- A dip coater's lift is sealed by a stainless strip, 45 mm wide and 0.15 mm thick. This part travels with the carriage and lifts the strip over it.
- Datum: the part's seat on the carriage, at mid-height. Distances count outward from the seat.
- Carriage: a groove 16.2 mm wide and 56 mm high, with two M3 threads at heights ±12 mm. The carriage's face beside the groove stands 5.5 mm out, and the strip must not touch it.
- The strip lies 2 mm out on the housing. Rollers of 8 mm press it down at heights ±48.5 mm.
- Room: the slider's inside is 8 mm out. At mid-height it has a pocket 40 mm high and 46 mm wide, whose floor is 10 mm out.
- The strip slides over the part at up to 50 mm/s, dry, for the life of the machine. Neither may shed grit.
- Yearly need: 24.

Steel slides on this part without oil, which calls for acetal. Its side view is milled from bar in one contour; then it is stood up and drilled.

The crest is 6.2 mm high. It stands 0.7 mm above the carriage's face and 1.8 mm under the slider's inside. The strip rides on the crest's two ends, where it is still nearly 0.5 mm clear of the carriage. Between them it springs up into an arch, because the rollers hold it down on both sides. The arch rises about 3 mm above the crest, so the strip's top lies about 9.3 mm out. That is beyond the slider's inside, but about 0.7 mm short of the pocket's floor: the guide needs that pocket.

The strip must come down about 4 mm between crest and roller. A square end would kink it, so each end falls away in an arc 4 mm long and 1 mm deep, a radius of 8.5 mm. The arc ends at 28°. The strip's own mean slope to the roller is about 10°, so it leaves the arc before the edge.

At 60 mm the guide stands 2 mm beyond the carriage at both ends, which keeps the strip off the carriage's corners. It is 16 mm wide for the groove. The screw heads are sunk 3 mm, and a button head of 1.65 mm stays well below the strip.

The part in FreeCAD (millimetres):

```python
"""Strip guide. Its seat lies on y = -22 and outward is -y; z is the height, from mid-height."""

import math

import FreeCAD as App
import Part
from FreeCAD import Vector

FRONT = -24
STEM_FRONT = -22
STRIP_RISE = 4.2
GUIDE_W, GUIDE_SCREW_Z = 16, 12
GUIDE_L, GUIDE_SHOULDER, GUIDE_DROP = 60, 4, 1  # the strip rides on two round shoulders, well inside the rollers
CLEAR = {2.5: 2.9, 3: 3.4, 4: 4.5, 5: 5.5, 6: 6.6, 8: 9}
COUNTERBORE = {3: 6, 4: 8, 5: 10, 6: 11, 8: 14}
REAR = Vector(0, 1, 0)
BOTH = (-1, 1)


def clearance(at, into, m, depth, sunk=0):
    """A pattern of like holes: their mouths, the way into the metal, and their sizes."""
    holes = []
    for p in at:
        holes.append(Part.makeCylinder(CLEAR[m] / 2, depth, p, into))
        if sunk:
            holes.append(Part.makeCylinder(COUNTERBORE[m] / 2, sunk, p, into))
    return holes


GUIDE_TOP = FRONT - STRIP_RISE
GUIDE_HOLES = clearance([Vector(0, GUIDE_TOP, s * GUIDE_SCREW_Z) for s in BOTH], REAR, 3, STEM_FRONT - GUIDE_TOP, sunk=3)

crest, end, shoulder = GUIDE_L / 2 - GUIDE_SHOULDER, GUIDE_L / 2, GUIDE_TOP + GUIDE_DROP

# each shoulder arc is tangent to the top at the crest
radius = (GUIDE_SHOULDER**2 + GUIDE_DROP**2) / (2 * GUIDE_DROP)
half = math.asin(GUIDE_SHOULDER / radius) / 2
mid_y = GUIDE_TOP + radius * (1 - math.cos(half))
mid_z = crest + radius * math.sin(half)


def point(y, z):
    return Vector(-GUIDE_W / 2, y, z)


profile = Part.Wire([
    Part.LineSegment(point(GUIDE_TOP, crest), point(GUIDE_TOP, -crest)).toShape(),
    Part.Arc(point(GUIDE_TOP, -crest), point(mid_y, -mid_z), point(shoulder, -end)).toShape(),
    Part.LineSegment(point(shoulder, -end), point(STEM_FRONT, -end)).toShape(),
    Part.LineSegment(point(STEM_FRONT, -end), point(STEM_FRONT, end)).toShape(),
    Part.LineSegment(point(STEM_FRONT, end), point(shoulder, end)).toShape(),
    Part.Arc(point(shoulder, end), point(mid_y, mid_z), point(GUIDE_TOP, crest)).toShape(),
])
guide = Part.Face(profile).extrude(Vector(GUIDE_W, 0, 0))
guide = guide.cut(GUIDE_HOLES).removeSplitter()

result = guide
Part.show(result)
```
